- Carries three track wheels of a slope mower and bolts to the machine's side wall.
- Datum: the middle wheel's axle, at the track's centreline.
- Wall: its outer face is 90 mm inboard. M10 bolts at 190 and 250 mm before and behind, 65 mm up. The wall spans 35 to 90 mm up at its front end, 295 mm forward.
- Wheels: 150 mm diameter, 30 mm wide, with M10 axle bolts. Wheel sets are 92 mm wide between their supports. The outer wheels must slide between 293 and 340 mm from the middle one to tension the track.
- A separate plate supports the axles' inner ends and must be located by this part.
- The track's guide teeth reach up to 58 mm below the axle.
- Worst load: the whole machine, 1,450 N, on one track.
- Mud and stones; 1,000 a year.

The load sits 90 mm outside the wall, so the part is a bracket in bending. A Z-section does it in one piece: an upstand on the wall, a top across the wheels, and a web that carries the axles' outer ends.

It is 4 mm S355, laser-cut and folded twice. At the upstand's fold the moment is 1,450 × 88 = 128,000 N mm on a 590 mm long section with a modulus of 590 × 4² / 6 = 1,570 mm³, so 81 MPa.

The wheels stand higher than the top plate, so they pass through three slots 40 mm wide. The end axle slots are 10.5 mm wide, with centres from 293 to 340 mm. Three small slots take the inner plate's tabs and set the 92 mm fork. The web ends 31 mm below the axle, 27 clear of the guide teeth, with rounded noses.

The part in build123d (millimetres):

```python
"""Track beam. About the middle axle, with the outer face toward +y."""

import math
from build123d import *

LEFT, RIGHT = SIDES = (-1, 1)
CUT = Mode.SUBTRACT
CLEAR = {3: 3.4, 4: 4.5, 5: 5.5, 6: 6.6, 8: 9, 10: 11}
TAB_PLAY = 0.25
FRAME_Y = 295
TONGUE_X = -305
TONGUE_TOP = 195
TRACK_Y = 385
TRACK_T = 12
LUG_H = 18
WHEEL_R = 75
AXLE_Z = WHEEL_R + TRACK_T + LUG_H
AXLES = FRONT_AXLE, MIDDLE_AXLE, REAR_AXLE = (-326, -10, 322)
AXLE_SPAN = 92
CARRIER_T, CARRIER_TOP, CARRIER_BOTTOM, CARRIER_HALF, CARRIER_DECK = 4, 140, 74, 366, 330
CARRIER_FACE = AXLE_SPAN / 2 + CARRIER_T
CARRIER_BOLTS, CARRIER_BOLT_Z = (-250, -190, 190, 250), 170
AXLE_SLOT, WHEEL_SLOT = (293, 340), 40
CHEEK_TABS = (-280, 0, 280)
TAB_L = 24


def side(y):
    """The plane at y in which a point is (x, z); it extrudes toward -y."""
    return Plane.XZ.offset(-y)


def across(x):
    return Plane.YZ.offset(x)


def level(z):
    return Plane.XY.offset(z)


def outline(plane, *points):
    """A polygon; a point's third number rounds that corner."""
    with BuildSketch(plane) as sketch:
        Polygon(*[p[:2] for p in points], align=None)
        for p in points:
            if len(p) > 2 and p[2]:
                fillet(sketch.vertices().sort_by_distance((p[0], p[1], 0))[0], p[2])
    return sketch.sketch


def discs(plane, d, *centres):
    with BuildSketch(plane) as sketch:
        with Locations(*centres):
            Circle(d / 2)
    return sketch.sketch


def slots(plane, width, *pairs):
    with BuildSketch(plane) as sketch:
        for a, b in pairs:
            with Locations(((a[0] + b[0]) / 2, (a[1] + b[1]) / 2)):
                SlotCenterToCenter(math.dist(a, b), width, rotation=math.degrees(math.atan2(b[1] - a[1], b[0] - a[0])))
    return sketch.sketch


def folded(plane, t, *points):
    """The section of a sheet t thick, bent to an inside radius of t. The points follow one face, and the metal lies to their left."""
    ways = [(Vector(*b) - Vector(*a)).normalized() for a, b in zip(points, points[1:])]
    near, far = [], []
    for k, p in enumerate(points):
        a, b = ways[max(k - 1, 0)], ways[min(k, len(ways) - 1)]
        shift, turn = Vector(-a.Y - b.Y, a.X + b.X) * (t / (1 + a.dot(b))), a.cross(b).Z
        radii = (0, 0) if abs(turn) < 1e-6 else (2 * t, t) if turn > 0 else (t, 2 * t)
        near.append((*p, radii[0]))
        far.append((p[0] + shift.X, p[1] + shift.Y, radii[1]))
    return outline(plane, *near, *far[::-1])


def axle_holes(y):
    return slots(side(y), 10.5, *[((e * AXLE_SLOT[0], 0), (e * AXLE_SLOT[1], 0)) for e in SIDES]) + discs(side(y), 10.5, (0, 0))


def axle_plate(y, top):
    """The face that carries the axles, with round noses."""
    low = CARRIER_BOTTOM - AXLE_Z
    return outline(side(y), (-CARRIER_HALF, low, 28), (CARRIER_HALF, low, 28), (CARRIER_HALF, top, 28), (-CARRIER_HALF, top, 28))


t, top, inner, upstand = CARRIER_T, CARRIER_TOP - AXLE_Z, FRAME_Y - TRACK_Y, TONGUE_TOP - AXLE_Z
reach = MIDDLE_AXLE - TONGUE_X
with BuildPart() as beam:
    extrude(folded(across(-CARRIER_DECK), t, (CARRIER_FACE, top - 12), (CARRIER_FACE, top), (inner + 2 * t, top)), 2 * CARRIER_DECK)
    extrude(axle_plate(CARRIER_FACE, top - 2 * t), t)
    extrude(folded(across(-reach), t, (inner, top + 12), (inner, top - t), (inner + 12, top - t)), 2 * reach)
    extrude(outline(side(inner + t), (-reach, top + t), (reach, top + t), (reach, upstand, 25), (-reach, upstand, 25)), t)
    wheels = [((-68, 0), (68, 0)), *[((e * 232, 0), (e * CARRIER_HALF, 0)) for e in SIDES]]
    extrude(slots(level(top), WHEEL_SLOT, *wheels), -t, mode=CUT)
    with Locations(*[(x, t / 2 - CARRIER_FACE, top - t / 2) for x in CHEEK_TABS]):
        Box(TAB_L + TAB_PLAY, t + TAB_PLAY, t, mode=CUT)
    extrude(axle_holes(CARRIER_FACE), t, mode=CUT)
    extrude(discs(side(inner + t), CLEAR[10], *[(x, CARRIER_BOLT_Z - AXLE_Z) for x in CARRIER_BOLTS]), t, mode=CUT)

result = beam.part
```
